Keep spatter and grinding dust out of the cable space on the side of a robot forearm. A cast cover closes onto a flat steel plate, and I need the seal between them.

The plate is 292 mm long and 86 mm high. Its two rear corners have 5 mm radii. The two front corners have 41 mm radii, centred 254 mm from the rear edge and 2 mm above and below the centreline, and the end is cut off flat at 292 mm. The cover's rim follows this edge, at least 2.1 mm wide and with its inner side at least 2.5 mm in from the plate's edge, and stops 1 mm above the plate. That gap is set by four feet, each 7 mm across, at 7 and 140 mm from the rear edge and 35 mm above and below the centreline. At the front end a hook on the cover, 18 mm wide, grips under the plate and holds the same gap; it passes 0.4 mm in front of the plate's edge. Cables fill the middle.

There is no pressure and no oil. The cover comes off for service and slides about 3 mm lengthwise as it goes on, so the seal must stay in place. Order 2,000 a year.

With only dust and spatter to stop and light cover screws to close it, the seal should be soft. I use closed-cell foam, 1.5 mm thick, which the feet and the hook let the cover squeeze to 1 mm. It must be a self-extinguishing grade, such as flame-retardant chloroprene, because hot spatter can reach its edge. A third of its thickness takes up unevenness in the cast rim without bending the cover.

It is self-adhesive and sticks to the steel plate, so it stays put when the cover slides on or comes off.

The outside follows the plate's edge. The band is 3.4 mm wide, which reaches past the rim's inner side, 2.5 mm in. Only the strip along the rear edge is narrower: it is 2.5 mm wide and ends level with the rim's inner side. The edges of the two rear feet begin 3.5 mm in from the rear edge, so a 3.4 mm strip would clear them by only 0.1 mm. The cover's play on its screws, the cutting and the sticking by hand can together take up about 1 mm, so foam would get under these feet and upset the gap. The narrower strip leaves 1 mm. Being inside the band, the feet need no holes in it.

The whole frame is cut in one stroke on a steel-rule die, a cheap tool for this quantity, and has no joints to leak.

The part in build123d (millimetres):

```python
"""Side gasket. The plate's rear edge is at x = 175 and its front end at x = 467; y = 0 is the centreline, and the foam lies on the plate at z = 0."""

import math
from types import SimpleNamespace as Sizes
from build123d import *

FOREARM_L = 430
GASKET_T = 0.5


def polar(r, angle, centre=(0, 0)):
    return centre[0] + r * math.cos(math.radians(angle)), centre[1] + r * math.sin(math.radians(angle))


def heading(a, b):
    return math.degrees(math.atan2(b[1] - a[1], b[0] - a[0]))


ROOT_X = 173
SIDE_H = 43
SIDE_BACK, SIDE_ROUND = ROOT_X + 2, FOREARM_L - 2
LINER_TIP = 467
FOAM_T = 1.5


class Side:
    """A plane square to an axis, seen from outside. Places on it are the two other coordinates, in the order x, y, z."""

    def __init__(self, way, level=0):
        self.way, self.level = way, level
        self.axis, self.sign = "XYZ".index(way[1]), 1 if way[0] == "+" else -1
        self.out = Vector(*(self.sign * (k == self.axis) for k in range(3)))

    def point(self, u=0, v=0, h=0):
        place = [u, v]
        return Vector(*place[:self.axis], self.level + self.sign * h, *place[self.axis:])

    def at(self, u=0, v=0, h=0, turn=0):
        return Plane(self.point(u, v, h), self.point(1) - self.point(), self.out).location * Rot(0, 0, turn)

    def up(self, h):
        return Side(self.way, self.level + self.sign * h)


TOP = Side("+Z")
FEATURES = []  # a record of what is cut; nothing here reads it


def feature(kind, **sizes):
    FEATURES.append(Sizes(kind=kind, **sizes))


def rounded(corners):
    """The outline of a polygon (u, v, corner radius)."""
    arcs = []
    for a, b, c in zip(corners[-1:] + corners, corners, corners[1:] + corners[:1]):
        turn = (heading(b, c) - heading(a, b) + 180) % 360 - 180
        r = math.copysign(b[2], turn)
        arcs.append((*polar(r / math.cos(math.radians(turn / 2)), heading(a, b) + turn / 2 + 90, b), r))
    return arcs


def spans(outline):
    """Start, middle, end and radius of each arc of an outline."""
    def normal(a, b):
        return heading(a, b) - math.degrees(math.acos((a[2] - b[2]) / math.dist(a[:2], b[:2])))
    found = []
    for a, b, c in zip(outline[-1:] + outline, outline, outline[1:] + outline[:1]):
        start = normal(a, b)
        sweep = (normal(b, c) - start) % math.copysign(360, b[2])
        found.append((*(polar(b[2], start + sweep * k, b) for k in (0, 0.5, 1)), b[2]))
    return found


def sketch(side, outline):
    if len(outline) == 1:
        return Face(Wire.make_circle(outline[0][2], Plane(side.at(*outline[0][:2]))))
    edges, arcs = [], spans(outline)
    for (start, middle, end, r), following in zip(arcs, arcs[1:] + arcs[:1]):
        if r:
            edges.append(Edge.make_three_point_arc(side.point(*start), side.point(*middle), side.point(*end)))
        edges.append(Edge.make_line(side.point(*end), side.point(*following[0])))
    return Face(Wire(edges))


def punch(spots, d):
    with Locations(*spots):
        Circle(d / 2, mode=Mode.SUBTRACT)


def die_cut(outer, window, holes, t=GASKET_T):
    """A flat gasket between two polygons (u, v, corner radius); holes are (places, diameter)."""
    feature("die", outer=outer, window=window, holes=holes, t=t)
    with BuildSketch(mode=Mode.PRIVATE) as flat:
        add(sketch(TOP, rounded(outer)))
        add(sketch(TOP, rounded(window)), mode=Mode.SUBTRACT)
        for spots, d in holes:
            punch(spots, d)
    extrude(flat.sketch, t, dir=(0, 0, 1))


def both(half):
    """A polygon from its lower half, mirrored about the forearm's axis."""
    return half + [(x, -z, r) for x, z, r in reversed(half)]


def side_corners(less, tip, back):
    """The plate's outline as a polygon, set in by less, but by back at the rear edge, its round end cut flat at tip."""
    r = SIDE_H - less
    angle = math.acos((tip - SIDE_ROUND) / r)
    return both([(SIDE_BACK + back, -r, max(5 - less, 2.5)), (SIDE_ROUND + r * math.tan(math.pi / 4 - angle / 2), -r, r - 2), (tip, -r * math.sin(angle), 3)])


def way(frame, *direction):
    return [round(c, 6) for c in ((frame * Pos(*direction or (0, 0, 1))).position - frame.position)]


with BuildPart() as gasket:  # between the steel plate and the cast cover
    die_cut(side_corners(0, LINER_TIP, 0), side_corners(3.4, LINER_TIP - 3.4, 2.5), [], FOAM_T)  # narrower at the rear, to clear the cover's feet by 1

result = gasket.part
```
